An air opening in a drone's sloping cover needs a hood that lets air through but shields it from the front. Datum: a along the wall toward the nose, z above the ground.

- The wall leans inward by 31° from the vertical. Its opening is 280 × 100 mm, centred at a 60, z 800.
- Four 3.2 mm rivets hold to the wall at (a, z) = (283, 768), (221, 911), (−74, 911) and (−192, 745); adhesive may help.
- Stud ends of the frame stand below, up to z 690.
- A small fin, 44 mm long and 16 mm wide, needs a level seat at z 692 that points outward from the hood.
- Loads: wind and the fin's weight.
- Sunlight; painted to match the cover.
- 40 a year, and no mould.

With no mould allowed, the hood is a folded box: one piece of 1 mm ASA sheet, laser-cut and bent hot. Wind is its only real load, and the folds stiffen it, so it can be thinner than a flat cover would be.

A closed six-sided face stands 105 mm off the wall and shields the opening. Five rims join it to the wall. The top one is closed; the other four are filled with 16 mm holes or 20 × 8 mm slots, at least 5 mm from their edges. The underside is left open, which gives air another way and clears three of the four studs. The fourth stands 5 mm outside the face's lower edge, under the fin's seat, and clears that by only 1 mm.

Three of the rims end in 20 mm flanges on the wall, with the rivet holes 12 mm in from the fold. The rivets hold the hood while the adhesive sets. From the face's lower edge a three-cornered plate runs outward at z 692 as the fin's seat.

CAD program (CadQuery, mm):

```python
"""Right pod: the hood, in its place on the drone's front right wall.

x and y start at the drone's middle, with the nose toward -y; the brief's a is -(x + y) / sqrt(2), its z is z.
"""

import math
import cadquery as cq

BEAM_H = 80
LOWER_Z = 557
CROSS_T = 5
UPPER_Z = LOWER_Z + BEAM_H + CROSS_T
UPPER_TOP = UPPER_Z + BEAM_H / 2
SHOE_T = 1.5
POD_T = 1
SHOULDER = (1000, 854, 554)
SKIRT = (UPPER_TOP + SHOE_T, 1123, 802)
LAP = 18
POD_DEPTH, POD_TOP, POD_BOTTOM = 105, 921, 692
POD_OUTLINE = [(-141, POD_BOTTOM), (165, POD_BOTTOM), (364, 885), (332, POD_TOP), (-165, POD_TOP), (-218, 820)]  # toward the nose, height
POD_TIP = (723, 745)
POD_HOLE, POD_HOLE_PITCH, POD_SLOT, POD_SLOT_PITCH, POD_MARGIN = 16, 21, (20, 8), (25, 15), 5
RELIEF = 0.6  # at each end of a bend
RIVET_HOLE = 3.3
SIGNS = (-1, 1)


class Panel:
    def __init__(self, parent, points, cut=None):
        self.parent, self.points, self.cut = parent, points, cut


class Fold:
    def __init__(self, angle, setback, start, end):
        self.angle, self.setback, self.start, self.end = angle, setback, start, end


def panel_plane(panel):
    """Origin in the middle of the first edge, x along it, z out of the outer face."""
    a, b, c = panel.points[:3]
    return cq.Plane(origin=(a + b) * 0.5, xDir=b - a, normal=(b - a).cross(c - b))


def flat(plane, point):
    p = plane.toLocalCoords(point)
    return cq.Vector(p.x, p.y)


def inward(a, b, p):
    """How far p lies left of the line from a to b."""
    return (b - a).normalized().cross(p - a).z


def edges_of(points):
    return list(zip(points, points[1:] + points[:1]))


def clipped(points, a, b, margin):
    kept = []
    for p, q in edges_of(points):
        u, v = inward(a, b, p) - margin, inward(a, b, q) - margin
        if u >= -1e-6:
            kept.append(p)
        if min(u, v) < -1e-6 and max(u, v) > 1e-6:
            kept.append(p + (q - p) * (u / (u - v)))
    return kept


def layout(panels, t):
    """Each panel's plane, its outline less bends and corner gaps, and its fold. The inner radius is t."""
    planes = [panel_plane(p) for p in panels]
    points = [panel.points for panel in panels]
    outlines = [[flat(plane, p) for p in pts] for plane, pts in zip(planes, points)]
    turns = {}
    for k, panel in enumerate(panels):
        if k:
            angle = math.copysign(planes[k].zDir.getAngle(planes[panel.parent].zDir), planes[k].yDir.dot(planes[panel.parent].zDir))
            setback = (t if angle > 0 else 2 * t) * math.tan(abs(angle) / 2)
            turns[k] = angle, setback
            for n, (a, b) in ((k, points[k][:2]), (panel.parent, points[k][1::-1])):
                outlines[n] = clipped(outlines[n], flat(planes[n], a), flat(planes[n], b), setback)
        for n, other in enumerate(panels):
            for a, b in edges_of(points[k]):
                if n not in (k, panel.parent) and other.parent != k and any((a - q).Length + (b - p).Length < 5 for p, q in edges_of(points[n])):
                    gap = t * math.tan(planes[k].zDir.getAngle(planes[n].zDir) / 2) + 0.2
                    outlines[k] = clipped(outlines[k], flat(planes[k], a), flat(planes[k], b), gap)
    folds = [None]
    for k, (angle, setback) in turns.items():
        parent = panels[k].parent
        a, b = (flat(planes[parent], p) for p in points[k][1::-1])
        theirs = [flat(planes[k], planes[parent].toWorldCoords(p)).x for p in outlines[parent] if abs(inward(a, b, p) - setback) < 1e-3]
        own = [p.x for p in outlines[k] if abs(p.y - setback) < 1e-3]
        folds.append(Fold(angle, setback, max(min(theirs), min(own)) + RELIEF, min(max(theirs), max(own)) - RELIEF))
    for k, fold in list(enumerate(folds))[1:]:  # each flap narrows to its bend
        first = min((p for p in outlines[k] if abs(p.y - fold.setback) < 1e-3), key=lambda p: p.x)
        n = outlines[k].index(first)
        a, b, *rest = outlines[k][n:] + outlines[k][:n]
        outlines[k] = [cq.Vector(fold.start, fold.setback), cq.Vector(fold.end, fold.setback), b + (rest[0] - b).normalized() * 3, *rest, a + (rest[-1] - a).normalized() * 3]
    return planes, outlines, folds


def panel_sketch(panel, plane, outline):
    sketch = cq.Workplane(plane).polyline(outline).close()
    if panel.cut:
        sketch = panel.cut(sketch, lambda point: flat(plane, point), outline)
    return sketch


def flange(parent, a, b, way, width, ends=(0, 0), cut=None):
    """A flap on the parent's edge from a to b that runs along way."""
    along = (b - a).normalized()
    out = (way - along * way.dot(along)).normalized() * width
    a, b = a + along * ends[0], b - along * ends[1]
    return Panel(parent, [b, a, a + out, b + out], cut)


def holes(sketch, points, d):
    return sketch.pushPoints(points).circle(d / 2)


def hexagon(z, tip, side):
    return [cq.Vector(x, y, z) for x, y in ((0, -tip), (side, side - tip), (side, tip - side), (0, tip), (-side, tip - side), (-side, side - tip))]


def facets(low, high):
    """Six planes, anticlockwise from the nose."""
    return [panel_plane(Panel(0, [a, b, c])) for (a, b), (_, c) in zip(edges_of(hexagon(*low)), edges_of(hexagon(*high)))]


def meet(*planes):
    """The point that three planes share."""
    a, b, c = (p.zDir for p in planes)
    u, v, w = (p.zDir.dot(p.origin) for p in planes)
    return (b.cross(c) * u + c.cross(a) * v + a.cross(b) * w) * (1 / a.dot(b.cross(c)))


def height(z):
    return cq.Plane(origin=(0, 0, z))


WALLS = facets(SKIRT, SHOULDER)
NOSEWARD = cq.Vector(-1, -1, 0).normalized()  # along the front right wall


def on_plane(plane, along, z):
    return meet(plane, cq.Plane(origin=NOSEWARD * along, normal=NOSEWARD), height(z))


def mirrored(point, x=1):
    return cq.Vector(point.x * x, point.y, point.z)


def pod_shape():
    """The front right pod's corners on its face and on the wall, and its rivets."""
    wall = WALLS[0]
    face = cq.Plane(origin=wall.origin + wall.zDir * POD_DEPTH, xDir=wall.xDir, normal=wall.zDir)
    outer = [on_plane(face, *p) for p in POD_OUTLINE]
    rims = [cq.Plane(origin=a, normal=(b - a).cross(face.zDir)) for a, b in edges_of(outer)]
    rims[0], rims[3] = height(POD_BOTTOM), height(POD_TOP)
    inner = [meet(rims[k - 1], rims[k], wall) for k in range(6)]
    rivets = {}
    for k, shares in ((1, [0.5]), (3, [0.15, 0.85]), (5, [0.35])):
        a, b = edges_of(inner)[k]
        rivets[k] = [a + (b - a) * share + (b - a).cross(wall.zDir).normalized() * (LAP - 6) for share in shares]
    return outer, inner, rivets


def vents(round_holes):
    """Fills a flap with holes or slots as far as they keep the margin."""
    def cut(sketch, _, outline):
        if round_holes:
            spots = [cq.Vector((i + j % 2 / 2) * POD_HOLE_PITCH, POD_HOLE + j * POD_HOLE_PITCH * math.sqrt(3) / 2) for i in range(-8, 9) for j in range(9)]
            reach, radius = [cq.Vector(0, 0, 0)], POD_HOLE / 2
        else:
            spots = [cq.Vector(i * POD_SLOT_PITCH[0], 14 + j * POD_SLOT_PITCH[1]) for i in range(-8, 9) for j in range(6)]
            reach, radius = [cq.Vector(s * (POD_SLOT[0] - POD_SLOT[1]) / 2, 0) for s in SIGNS], POD_SLOT[1] / 2
        rim = [(a, b) for a, b in edges_of(outline) if (b - a).Length > 5]
        spots = [p for p in spots if all(inward(a, b, p + r) >= radius + POD_MARGIN for a, b in rim for r in reach)]
        if not spots:
            return sketch
        return holes(sketch, spots, POD_HOLE) if round_holes else sketch.pushPoints(spots).slot2D(*POD_SLOT)
    return cut


def pod_panels(hand):
    """The face, its five rims, the corner plate and three riveting flanges; hand 1 is the front right pod."""
    outer, inner, rivets = pod_shape()
    put = lambda point: mirrored(point, x=hand)
    order = lambda points: [put(p) for p in (points if hand < 0 else points[1::-1] + points[:1:-1])]
    panels = [Panel(0, order(outer))]
    for k in range(1, 6):
        (a, b), (c, d) = edges_of(outer)[k], edges_of(inner)[k]
        panels.append(Panel(0, order([b, a, c, d]), None if k == 3 else vents(k in (2, 4))))
    panels.append(Panel(0, order([outer[1], outer[0], cq.Vector(POD_TIP[0], -POD_TIP[1], POD_BOTTOM)])))
    for k, spots in rivets.items():
        a, b = edges_of(inner)[k]
        flap = flange(k, a, b, spots[0] - a, LAP + 2, (22, 22), lambda sketch, at, _, spots=spots: holes(sketch, [at(put(p)) for p in spots], RIVET_HOLE))
        panels.append(Panel(k, order(flap.points), flap.cut))
    return panels


panels = pod_panels(1)
t = POD_T

planes, outlines, folds = layout(panels, t)
part = cq.Workplane()
for panel, plane, outline, fold in zip(panels, planes, outlines, folds):
    if fold:
        middle = plane.toWorldCoords(((fold.start + fold.end) / 2, fold.setback, -t / 2))
        side = -1 if fold.angle > 0 else 1
        bend = (
            cq.Workplane(cq.Plane(origin=middle, xDir=plane.xDir, normal=plane.yDir))
            .rect(fold.end - fold.start, t)
            .revolve(math.degrees(abs(fold.angle)), (0, side * 1.5 * t), (side, side * 1.5 * t))
        )
        part = part.union(bend)
    part = part.union(panel_sketch(panel, plane, outline).extrude(-t))

result = part
```
